A hydraulic cylinder raises a 250 kg drilling mast on our wheeled carrier. Its lower end needs a beam across the frame to push against.

Take the middle of the frame, level with the top of its side rails, as datum. The rails are 40 mm square, with inner faces at 210 mm to each side. Under each rail, in line with the beam, stands a 40 mm square post with its inner face flush.

Two 10 mm lugs, 24 mm to each side of the middle, stand on the beam and reach 50 mm down its rear face. They hold the cylinder's pin 107.5 mm above the datum and 45.6 mm behind the posts' centre line. The cylinder pushes forward and down, about 50° below level, with 15 kN in normal lifting and 31.4 kN at relief. A foot of a 4 kg oil cooler also stands on top.

Outdoor use, welded frame, 12 a year.

The thrust comes at a slant and above the beam, so it bends it both ways and twists it. A closed square section suits all three. I use 60 x 60 x 6 mm tube in S355, sawn square to 420 mm.

Treated as simply supported, the beam sees 15.7 kN x 186 mm = 2,920 N m at relief. Split over both directions, on a modulus of about 21,000 mm³, that is roughly 195 MPa at the corner. A 4 mm wall would see about 260 MPa, which leaves too little for shocks. The twist, 880 N m to each end, adds 25 MPa of shear.

With its top level with the rails, the beam reaches 20 mm below them. Its ends are welded to the rails and also touch the posts below them. The 60 mm rear face also has room for the lugs' 50 mm of weld.

The model, in build123d:

```python
"""Tilt beam.

z runs across the frame, from one rail's inner face to the other's, and y is up.
The origin is the middle of the beam's end: 210 mm to one side of the datum and 30 mm below it, on the posts' centre line.
"""

import math
from collections import namedtuple
from build123d import *

Z = Vector(0, 0, 1)
Sawn = namedtuple("Sawn", "section length start end holes", defaults=((0, 0), (0, 0), ()))


def sin(degrees):
    return math.sin(math.radians(degrees))


def cos(degrees):
    return math.cos(math.radians(degrees))


def box_tube(w, h, wall):
    return {"type": "box", "w": w, "h": h, "wall": wall, "r": wall + 1}


SIDE_Y, RAIL, POST = 250, 40, 60
INNER_Y = SIDE_Y - RAIL


def at(origin, z=Z, x=None):
    """The place whose own z, and x, point these ways."""
    return Plane(origin, x_dir=x, z_dir=z).location


def rod(start, end, d, mode=Mode.ADD):
    run = Vector(end) - Vector(start)
    with Locations(at(start, run)):
        Cylinder(d / 2, run.length, align=(Align.CENTER, Align.CENTER, Align.MIN), mode=mode)


def tap_drill(d, pitch):
    """The stock drill for a thread."""
    return round(d - pitch, 1) if d - pitch <= 13 else math.ceil(2 * (d - pitch)) / 2


def drill(holes):
    for hole in holes:
        start, way = Vector(hole.at), Vector(hole.along)
        rod(start, start + way * hole.depth, hole.d, Mode.SUBTRACT)
        if hole.blind:
            core = tap_drill(hole.d, hole.pitch) if hole.pitch else hole.d
            floor = start + way * (hole.depth + 3 * hole.pitch)
            rod(start, floor, core, Mode.SUBTRACT)
            add(Solid.make_cone(core / 2, 0, 0.3 * core, Plane(floor, z_dir=way)), mode=Mode.SUBTRACT)


def section_of(stock):
    with BuildSketch() as section:
        if stock["type"] in ("round", "tube"):
            Circle(stock["d"] / 2)
            if "wall" in stock:
                Circle(stock["d"] / 2 - stock["wall"], mode=Mode.SUBTRACT)
        elif stock["type"] == "rect":
            Rectangle(stock["w"], stock["h"])
        else:
            RectangleRounded(stock["w"], stock["h"], stock["r"])
            RectangleRounded(stock["w"] - 2 * stock["wall"], stock["h"] - 2 * stock["wall"], stock["r"] - stock["wall"], mode=Mode.SUBTRACT)
    return section.sketch


TILT_BEAM = Sawn(box_tube(POST, POST, 6), 2 * INNER_Y)
cut = TILT_BEAM
flat = None

spare = 100
with BuildPart() as piece:
    extrude(Pos(0, 0, -spare) * section_of(cut.section), amount=cut.length + 2 * spare)
    for z, (mitre, bevel), keep in ((0, cut.start, Keep.TOP), (cut.length, cut.end, Keep.BOTTOM)):
        split(bisect_by=Plane((0, 0, z), z_dir=(-sin(mitre) / cos(mitre), -sin(bevel) / cos(bevel), 1)), keep=keep)
    drill(cut.holes)
    if flat:
        split(bisect_by=Plane.YZ.offset(flat), keep=Keep.BOTTOM)

result = piece.part
```
